Background: a spring balancer on a large robot is a can with two nested compression springs inside. This part closes the can's mouth, takes the springs' thrust and holds the bush that guides the rod.

- Can: mouth face is the datum; recess ⌀394, 9 deep; outside ⌀464; sixteen M12 threads on a 428 circle.
- Springs: they bear 5 mm inside the datum. At full stroke the outer one pushes 65 kN at a mean diameter of 334, the inner one 36 kN at 242. With the rod fully in they still push 59 kN together, and are 275 mm short of their free length.
- Bush: ⌀90, 120 long, with a flange of ⌀140 and four M8 screws on a 116 circle, on the outside.
- The rod, ⌀60, moves in and out by 191 mm, so the volume of air in the can changes.
- 40 needed each year.

The springs push inside the screw circle, so the plate wants to turn inside out like a dished washer. The moment round the ring is (65 × 47 + 36 × 93) / 2π = 1.02 kN m. Across a section 187 wide and 35 thick that gives about 27 MPa on average and roughly 70 at the edge of the bore, which mild steel carries.

It is a plasma-cut ring, ⌀464, with a flange 35 mm thick. A milled spigot, ⌀393.94 × 5, centres it in the can, and its inner face is where the springs bear. The ⌀90 bore for the bush keeps the rod on the can's axis.

Sixteen M12 screws share 101 kN, or 6.3 kN each. The four M8 threads only hold the bush in place. A ⌀10 hole, 82 mm below the centre and clear of the bush's flange, lets air in and out as the rod moves.

The springs are never slack. Whoever undoes the sixteen screws on the robot lets go at least 59 kN, and the plate shoots out along the rod. It must go on and come off under a press, and a bare plate wouldn't say so. A warning is therefore stamped 0.5 mm deep in the outer face, in letters 10 mm high between the bush's flange and the screws: "Danger: loaded springs. Undo outer screws only under a press." It names the outer screws because the bush's four may be undone without one.

The part in build123d (millimetres):

```python
"""End plate. x runs outward along the rod's axis; the can's mouth face, the brief's datum, lies at x = 215."""

import functools
import math
from typing import NamedTuple
from build123d import *

TOP = Location()
RIGHT = Location(Plane.XZ)
FRONT, BACK = Location(Plane.YZ), Location(Plane((0, 0, 0), (0, -1, 0), (-1, 0, 0)))
CUT = Mode.SUBTRACT
THREADS = {4: (0.7, 4.5, 7, 8, 3), 6: (1, 6.6, 10, 11, 5), 8: (1.25, 9, 13, 15, 6), 10: (1.5, 11, 16, 18, 8), 12: (1.75, 13.5, 18, 20, 10),
           16: (2, 17.5, 24, 26, 14), 20: (2.5, 22, 30, 33, 17), 24: (3, 26, 36, 40, 19), 30: (2, 31, 45, 48, 22)}
STOCK = 4  # on the faces of castings that are machined
LEAD_IN = 1


def up(z):
    return Pos(0, 0, z)


def spin(angle):
    return Rot(0, 0, angle)


def polar(radius, angle):
    return radius * math.cos(math.radians(angle)), radius * math.sin(math.radians(angle))


def ring(radius, count, start=0, gap=(0, 0)):
    """Evenly spaced points on a circle, without those whose angle lies in the gap."""
    angles = [start + 360 * k / count for k in range(count)]
    return [polar(radius, a) for a in angles if not 0 < (a - gap[0]) % 360 < gap[1] - gap[0]]


class Drilled(NamedTuple):
    """A hole that runs down from its frame. With thread: tapped so deep. With sunk: a counterbore rises so far above."""
    at: Location
    d: float
    depth: float
    thread: float = 0
    sunk: float = 0
    bore: float = 0
    flat: bool = False
    reamed: bool = False


def tapped(at, spots, m, thread):
    return [Drilled(at * Pos(*s), m, thread + 3 * THREADS[m][0], thread) for s in spots]


def plain(at, spots, d, depth, **kind):
    return [Drilled(at * Pos(*s), d, depth, **kind) for s in spots]


class Bolts(NamedTuple):
    """A set of screws. The frame lies under their heads; grip is what they pass before the thread."""
    at: Location
    spots: list
    m: int
    grip: float
    length: float
    sunk: float = 0

    def on(self, frame):
        return self._replace(at=frame * self.at)

    def clear(self):
        _, d, _, bore, _ = THREADS[self.m]
        return [Drilled(self.at * Pos(*s), d, self.grip + 1, sunk=self.sunk, bore=bore) for s in self.spots]

    def threads(self):
        return tapped(self.at * up(-self.grip), self.spots, self.m, self.length - self.grip + 2 * THREADS[self.m][0])

    def places(self):
        return [self.at * Pos(*s) for s in self.spots]


class Seat(NamedTuple):
    """A ring that is machined away, from top down to floor. fit: its outer wall is a "bore", or its inner one a "boss"."""
    at: Location
    inner: float
    outer: float
    floor: float
    top: float
    fit: str = ""
    lead_in: bool = True


class Flat(NamedTuple):
    """A rectangle from which the stock is milled, down to level."""
    at: Location
    x: tuple
    y: tuple
    level: float


class Groove(NamedTuple):
    """A groove for a sealing cord, round overlapping circles (radius, x, y). The frame lies on the face."""
    at: Location
    lobes: list
    width: float
    floor: float
    top: float = 0


class ClipGroove(NamedTuple):
    """A groove for a circlip, from the radius of a bore's or journal's wall to that of its root."""
    at: Location
    wall: float
    root: float
    floor: float
    top: float


CAN_RADIUS = 232
CAN_BORE = 195
CAN_FRONT = 215
END_PLATE_T = 35
BUSH_D = 90
BUSH_FLANGE = (140, 12)
# Stamped in the outer face, above the bush's flange: each line and its height over the axis
WARNING = {"DANGER: LOADED SPRINGS": 140, "UNDO OUTER SCREWS": 120, "ONLY UNDER A PRESS": 100}
WARNING_FONT, WARNING_DEPTH = 14, 0.5  # a font of 14 has capitals 10 high
END_PLATE_BOLTS = Bolts(FRONT * up(CAN_FRONT + END_PLATE_T), ring(214, 16, 11.25), 12, END_PLATE_T, 60)
BUSH_BOLTS = Bolts(up(BUSH_FLANGE[1]), ring(58, 4, 45), 8, BUSH_FLANGE[1], 25)
END_PLATE_CUTS = [Seat(FRONT, 41, BUSH_D / 2, CAN_FRONT - 5.5, CAN_FRONT + END_PLATE_T, "bore"), Seat(BACK, CAN_BORE + 1.97, CAN_RADIUS + 2, -CAN_FRONT, 5 - CAN_FRONT, "boss")]
END_PLATE_HOLES = END_PLATE_BOLTS.clear() + BUSH_BOLTS.on(FRONT * up(CAN_FRONT + END_PLATE_T)).threads() + plain(FRONT * up(CAN_FRONT + END_PLATE_T), [(0, -82)], 10, 42)


def outline(points, bevel=False):
    """A closed wire through the points; a third number rounds that corner, or bevels it."""
    corners, edges = [], []
    for before, here, after in zip(points[-1:] + points[:-1], points, points[1:] + points[:1]):
        p = Vector(*here[:2])
        if len(here) == 2:
            corners.append([p])
            continue
        a, b = Vector(*before[:2]) - p, Vector(*after[:2]) - p
        half = math.radians(a.get_angle(b)) / 2
        run = min(here[2] / math.tan(half), *(v.length * (0.99 if len(q) == 2 else 0.495) for v, q in ((a, before), (b, after))))
        a, b, radius = a.normalized(), b.normalized(), run * math.tan(half)
        corners.append([p + a * run, p + (a + b).normalized() * (radius / math.sin(half) - radius), p + b * run])
    for corner, following in zip(corners, corners[1:] + corners[:1]):
        edges += [Edge.make_line(corner[0], corner[2]) if bevel else Edge.make_three_point_arc(*corner)] if len(corner) == 3 else []
        edges.append(Edge.make_line(corner[-1], following[0]))
    return Wire(edges)


def box(xs, ys, corner=0):
    return [(xs[i], ys[j], corner)[:3 if corner else 2] for i, j in ((0, 0), (1, 0), (1, 1), (0, 1))]


def sketch(shape):
    """A face from a radius, or from the corners of an outline."""
    return Face(outline(shape) if isinstance(shape, list) else Wire.make_circle(shape))


def turn(profile, at=TOP, mode=Mode.ADD):
    """Revolves a profile (radius, z) about the frame's z."""
    revolve(at * RIGHT * sketch(profile), at.z_axis, mode=mode)


def block(shape, at, z0, z1):
    return at * up(z0) * Solid.extrude(sketch(shape), (0, 0, z1 - z0))


def round_body(profile):
    return Solid.revolve(RIGHT * sketch(profile), 360, Axis.Z)


def tube(inner, outer, z0, z1):
    return [(inner, z0), (outer, z0), (outer, z1), (inner, z1)]


def lobed(lobes, grow=0):
    """The outline round overlapping circles, with rounded necks."""
    face = Face(Wire.make_circle(lobes[0][0] + grow, Plane((*lobes[0][1:], 0)))).fuse(*(Pos(x, y) * spin(180) * sketch(r + grow) for r, x, y in lobes[1:])).clean().face()
    necks = [v for v in face.vertices() if all(abs(math.hypot(v.X - x, v.Y - y) - r - grow) < 0.01 for r, x, y in lobes)]
    return face.fillet_2d(15 - grow, necks)


@functools.cache
def hole_body(d, depth, thread, sunk, bore, flat, reamed):
    r, full = (d - THREADS[d][0] if thread else d - 0.5 * reamed) / 2, depth if reamed else thread
    mouth = [(0, sunk + 1), (bore / 2, sunk + 1), (bore / 2, 0), (r, 0)] if sunk else [(0, 0.5), (d / 2, 0.5)]
    wall = [(d / 2, -full), (r, -full)] if full else []
    return round_body([*dict.fromkeys([*mouth, *wall, (r, -depth)]), (0, -depth - (0 if flat else 0.6 * r))])


def drill(holes):
    add([h.at * hole_body(*h[1:]) for h in holes], mode=CUT)


def cut_body(cut):
    if isinstance(cut, Flat):
        return block(box(cut.x, cut.y), cut.at, cut.level, cut.level + STOCK + 0.5)
    if isinstance(cut, ClipGroove):
        return cut.at * round_body(tube(*sorted((cut.root, 2 * cut.wall - cut.root)), cut.floor, cut.top))
    if isinstance(cut, Groove):
        return cut.at * up(cut.floor) * Solid.extrude((lobed(cut.lobes, cut.width / 2) - lobed(cut.lobes, -cut.width / 2)).face(), (0, 0, 0.5 - cut.floor))
    inner, outer, floor, top = cut[1:5]
    profile = {"bore": [(inner, floor), (outer, floor), (outer, top - LEAD_IN), (outer + LEAD_IN + 0.5, top + 0.5), (inner, top + 0.5)],
               "boss": [(inner, floor), (outer, floor), (outer, top + 0.5), (inner - LEAD_IN - 0.5, top + 0.5), (inner, top - LEAD_IN)],
               "": tube(inner, outer, floor, top + 0.5)}[cut.fit if cut.lead_in else ""]
    return cut.at * round_body(profile)


def machined(blank, cuts, holes):
    """The blank with its faces and seats cut and its holes drilled."""
    with BuildPart() as part:
        add(blank)
        for cut in cuts:
            add(cut_body(cut), mode=CUT)
        if holes:
            drill(holes)
    return part.part


with BuildPart() as part:
    turn(tube(41, CAN_RADIUS, CAN_FRONT - 5, CAN_FRONT + END_PLATE_T), FRONT)
    with BuildSketch(Plane.YZ.offset(CAN_FRONT + END_PLATE_T)):
        for line, height in WARNING.items():
            with Locations((0, height)):
                Text(line, WARNING_FONT)
    extrude(amount=-WARNING_DEPTH, mode=CUT)

result = machined(part.part, END_PLATE_CUTS, END_PLATE_HOLES)
```
